The flight pack of a quadcopter plugs into an XT60 connector under the tail of a metal deck. This piece keeps the connector there. Distances are in mm from the connector's mouth, along its length.

- Connector: 15.6 wide, 16 long, 8.1 high, top face against the deck. One side is bevelled, which leaves the flat faces 13 wide; both have a recess 3 long and 0.6 deep, centred at 12.9.
- Two solder cups, 4.9 across in their sleeves and 7.2 apart, stand out behind and must stay parted.
- The front 7 must stay free for fingers and the mating plug.
- Deck, 1.5 thick: 3.2 holes at 19.5, 10 either side of the middle; slots for a 2.5 cable tie at 12.9, 10.1 either side.
- Loads on the connector: 45 N push and pull; 20 N downward at the mouth.
- The connector comes with its leads already soldered.
- Quantity: 2,000 a year.

Soldered leads mean the connector can't be threaded in, so the holder is a cradle, open on top, that the deck closes. I mould it in glass-filled nylon, PA6-GF30, for stiff walls and screw bosses.

It grips the connector from 8 mm back. A 2 mm rear wall takes the push. It has two slots for the sleeved cups, and the web between them parts the poles. A rib on the floor, 0.5 mm high, sits in the connector's recess and takes the pull: 45 N over about 13 x 0.5 mm is 7 MPa. The deck keeps the connector from riding off it.

Two 6.2 mm bosses take 2.9 mm tapping screws through the deck. They lie behind the connector, so 20 N at the mouth would hinge the holder down. The connector tips over the floor's front edge, at 8, and its tail bears up on the deck, at 16, so that edge carries 20 x 16 / 8 = 40 N. About the bosses' rear edge, at 22.6, the cable tie holds this with 40 x 14.6 / 9.7 = 60 N, under its 80 N rating.

Walls lean 1°, so the mould opens upwards.

The model, in CadQuery:

```python
"""Plug holder. Screwed under the deck, it shuts the XT60 in: the back wall takes the push of plugging and parts the poles, the rib in the plug's grip takes the pull."""

import math

import cadquery as cq

PLAY, LOOSE = 0.1, 0.2  # clearance round the connector, and round its sleeved cups
CASE_DRAFT = 1
XT60 = (15.6, 16, 8.1)
XT60_PITCH = 7.2
XT60_GRIP = (12.9, 3, 0.6)  # the recess in both flat faces: from the mouth, width, depth
CUP_D = 4.3
CUP_SLEEVE_T = 0.3
HOLDER_FROM, HOLDER_WALL, HOLDER_FLOOR = 8, 1.7, 2  # the cradle round the plug's rear half
HOLDER_W = XT60[0] + 2 * (PLAY + HOLDER_WALL)
HOLDER_SCREW_AT, BOSS_D, PILOT_D = (10, 19.5), 6.2, 2.4  # from the plug's mouth, for tapping screws 2.9


def mirrored(x, y):
    return [(-x, y), (x, y)]


def flared(x, y, z, w, l, h):
    """A pocket centred on x, y that widens upwards from z by the draft."""
    spread = 2 * h * math.tan(math.radians(CASE_DRAFT))
    return (
        cq.Workplane("XY", origin=(x, y, z))
        .rect(w, l)
        .workplane(offset=h)
        .rect(w + spread, l + spread)
        .loft(ruled=True)
    )


width, length, height = XT60
floor, back = cq.Workplane("XY", origin=(0, 0, -height / 2)), length + PLAY
plan = (
    cq.Sketch()
    .push([(0, (HOLDER_FROM + back + HOLDER_FLOOR) / 2)])
    .rect(HOLDER_W, back + HOLDER_FLOOR - HOLDER_FROM)
    .reset()
    .push(mirrored(*HOLDER_SCREW_AT))
    .circle(BOSS_D / 2)
    .reset()
    .clean()
)
holder = floor.placeSketch(plan).extrude(-HOLDER_FLOOR)
holder = holder.union(floor.placeSketch(plan).extrude(height, taper=CASE_DRAFT))
holder = holder.cut(flared(0, back / 2, -height / 2, width + 2 * PLAY, back, height))

way = CUP_D + 2 * (CUP_SLEEVE_T + LOOSE)
for x, y in mirrored(XT60_PITCH / 2, back):
    holder = holder.cut(flared(x, y, -way / 2, way, length / 2, height))

rib = cq.Workplane("XY", origin=(0, XT60_GRIP[0], -height / 2)).box(
    width + 2 * PLAY + LOOSE,
    XT60_GRIP[1] - 2 * PLAY,
    XT60_GRIP[2] - PLAY,
    centered=(True, True, False),
)
holder = holder.union(rib)

for x, y in mirrored(*HOLDER_SCREW_AT):
    pilot = cq.Solid.makeCone(
        PILOT_D / 2 - 0.05,
        PILOT_D / 2 + 0.05,
        height + HOLDER_FLOOR,
        pnt=cq.Vector(x, y, -height / 2 - HOLDER_FLOOR),
    )
    holder = holder.cut(cq.Workplane(obj=pilot))

result = holder
```
